A cargo drone's fuselage frame has a beam along its right side that joins two arm hinges to the deck, and we need 300 a year. Its outer face is the datum; x counts rearward from the aircraft's middle and z up from the hull's underside.

The deck's top is at z 7, with 4 mm rivets 11 mm inboard at x -180, -110, -20, 70, 150, 195 and 282. Shelf, battery wells and roof rest at z 151, with M3 screws 11 mm inboard at x -292, -198, -142, -2, 57, 116, 256 and 288. Each hinge has four M5 screws on 56 x 27 mm, centred at (-240, 124) and (240, 39) and rising 5.5 degrees rearward. They run through the beam into a 66 x 37 mm crossbeam, which reaches across to the left side's beam. The hinge's cables pass the middle of its four screws, and a 5 mm switch passes 43.5 mm nearer the beam's end. Each hinge brings a lift of 165 N that acts 530 mm from the middle and 440 mm outboard of the beam. Below z 95, stay behind a line from (-196, 0) to (-278, 100).

Deck and roof both need a face to fasten to, so the beam is a channel: a 144 mm web with an 18 mm flange at top and bottom, laser-cut flat and folded twice. I choose 5052-H32 because it takes an inside bend of 1.5 mm, one thickness, where 6061-T6 may crack.

The load is small for such a deep section. A lift of 165 N at 530 mm gives 87 N m, or 610 N in each flange. Past a 4.2 mm hole that is about 30 MPa, so 1.5 mm sheet is enough. The lift's 440 mm outboard also gives 73 N m of twist at each hinge. That is too much for an open channel, so the crossbeam behind the hinge takes it.

Seven triangular openings therefore lighten the web and leave 12 mm bars between them. Another window lies above the rear hinge. The hinge areas stay solid except for the screws, a 39 x 24 mm cable slot and a 7 mm hole for the switch. The lower front is cut back on a slope to clear the hull. The top flange has 4.2 mm holes for pressed-in M3 nuts.

CAD program (CadQuery, mm):

```python
"""Right side beam."""

import math
import cadquery as cq

FRONT = -1
REAR = 1
BOTH = (-1, 1)
CLEAR = {3: 3.4, 4: 4.5, 5: 5.5}  # clearance holes, by thread
CLINCH_HOLE = {3: 4.2, 4: 5.4}
RIVET_HOLE = 4.1
ROOF_SCREWS = (57, 288)
VENT_WINDOW = (90, 35)
BEAM_Y, BEAM_T, BEAM_TOP, BEAM_END, BEAM_FLANGE, FLANGE_HOLE_Y = 84, 1.5, 151, 303, 18, 73
BEAM_NOSE = ((-250, 98), (-190, 14))  # the lower front is cut back to clear the hull
TRUSS_BAYS, TRUSS_PITCH, TRUSS_Z, TRUSS_BAR = 7, 47, (26, 131), 12
DECK_Z = 4.5
DECK_T = 2.5
DECK_TOP = DECK_Z + DECK_T
DECK_RIVETS = (-180, -110, -20, 70, 150, 195, 282)
SHELF_SCREWS = (-292, -198)
PIVOT_X = 222
HINGE_Z = {FRONT: 126, REAR: 37}
HINGE_PITCH = 5.5
BOLT_X, BOLT_PITCH = -18, (56, 27)
CABLE_HOLE = 24
SENSOR = (5, 25)
SENSOR_AT = (-61.5, -9)
BATTERY_X = {FRONT: -72, REAR: 186}
WELL_EAR_X = 70


def sin(degrees):
    return math.sin(math.radians(degrees))


def cos(degrees):
    return math.cos(math.radians(degrees))


def turned(x, y, degrees):
    return x * cos(degrees) - y * sin(degrees), x * sin(degrees) + y * cos(degrees)


def corners(size):
    return [(i * size[0] / 2, j * size[1] / 2) for i in BOTH for j in BOTH]


def on_beam(end, x, z):
    """A point of a clevis, as x and z of the side beam."""
    dx, dz = turned(-end * x, z, HINGE_PITCH)
    return end * PIVOT_X + dx, HINGE_Z[end] + dz


CLEVIS_BOLTS = [(BOLT_X + x, z) for x, z in corners(BOLT_PITCH)]
WELL_SCREWS = [BATTERY_X[end] + k * WELL_EAR_X for end in BOTH for k in BOTH]
BEAM_NUTS = [*SHELF_SCREWS, *WELL_SCREWS, *ROOF_SCREWS]


def make_right_side_beam():
    """A channel with its web's outer face on y = 0."""
    (nose_x, nose_z), (foot_x, foot_z) = BEAM_NOSE
    height, hole_y = BEAM_TOP - DECK_TOP, BEAM_Y - FLANGE_HOLE_Y
    middle = (0, -BEAM_FLANGE / 2, DECK_TOP + height / 2)

    # channel
    inside = (
        cq.Workplane("XY", origin=middle)
        .box(2 * BEAM_END, BEAM_FLANGE, height - 2 * BEAM_T)
        .edges("|X and >Y")
        .fillet(BEAM_T)
        .translate((0, -BEAM_T, 0))
    )
    beam = (
        cq.Workplane("XY", origin=middle)
        .box(2 * BEAM_END, BEAM_FLANGE, height)
        .edges("|X and >Y")
        .fillet(2 * BEAM_T)
        .cut(inside)
    )

    # cut-back nose
    beam = beam.cut(
        cq.Workplane("XZ")
        .polyline([(-BEAM_END, 0), (foot_x, 0), (foot_x, foot_z), (nose_x, nose_z), (-BEAM_END, nose_z)])
        .close()
        .extrude(BEAM_FLANGE, both=True)
    )

    # truss windows, every other one upside down
    for k in range(TRUSS_BAYS):
        x, (base, tip) = (k - TRUSS_BAYS // 2) * TRUSS_PITCH, TRUSS_Z[:: (-1) ** k]
        half = (-1) ** k * TRUSS_PITCH
        beam = beam.cut(
            cq.Workplane("XZ")
            .polyline([(x - half, base), (x + half, base), (x, tip)])
            .close()
            .offset2D(-TRUSS_BAR / 2, "intersection")
            .extrude(BEAM_FLANGE, both=True)
            .edges("|Y")
            .fillet(TRUSS_BAR / 2)
        )

    # vent window
    beam = beam.cut(
        cq.Workplane("XZ")
        .center(PIVOT_X + 5, sum(TRUSS_Z) * 2 / 3)
        .rect(VENT_WINDOW[0] + 2 * 6, VENT_WINDOW[1] + 2 * 6)
        .extrude(BEAM_FLANGE, both=True)
        .edges("|Y")
        .fillet(10 + 6)
    )

    # clevis bolts, cable and sensor
    for end in BOTH:
        bolts = (
            cq.Workplane("XZ")
            .pushPoints([on_beam(end, *at) for at in CLEVIS_BOLTS])
            .circle(CLEAR[5] / 2)
            .extrude(BEAM_FLANGE, both=True)
        )
        cable = (
            cq.Workplane("XZ")
            .pushPoints([on_beam(end, BOLT_X - 2, 0)])
            .slot2D(CABLE_HOLE + 15, CABLE_HOLE, HINGE_PITCH)
            .extrude(BEAM_FLANGE, both=True)
        )
        sensor = (
            cq.Workplane("XZ")
            .pushPoints([on_beam(end, SENSOR_AT[0], 0)])
            .circle(SENSOR[0] / 2 + 1)
            .extrude(BEAM_FLANGE, both=True)
        )
        beam = beam.cut(bolts).cut(cable).cut(sensor)

    # flange holes
    for xs, z, d in ((DECK_RIVETS, DECK_TOP, RIVET_HOLE), (BEAM_NUTS, BEAM_TOP, CLINCH_HOLE[3])):
        beam = beam.cut(
            cq.Workplane("XY", origin=(0, -hole_y, z))
            .pushPoints([(x, 0) for x in xs])
            .circle(d / 2)
            .extrude(2 * BEAM_T, both=True)
        )
    return beam


result = make_right_side_beam()
```
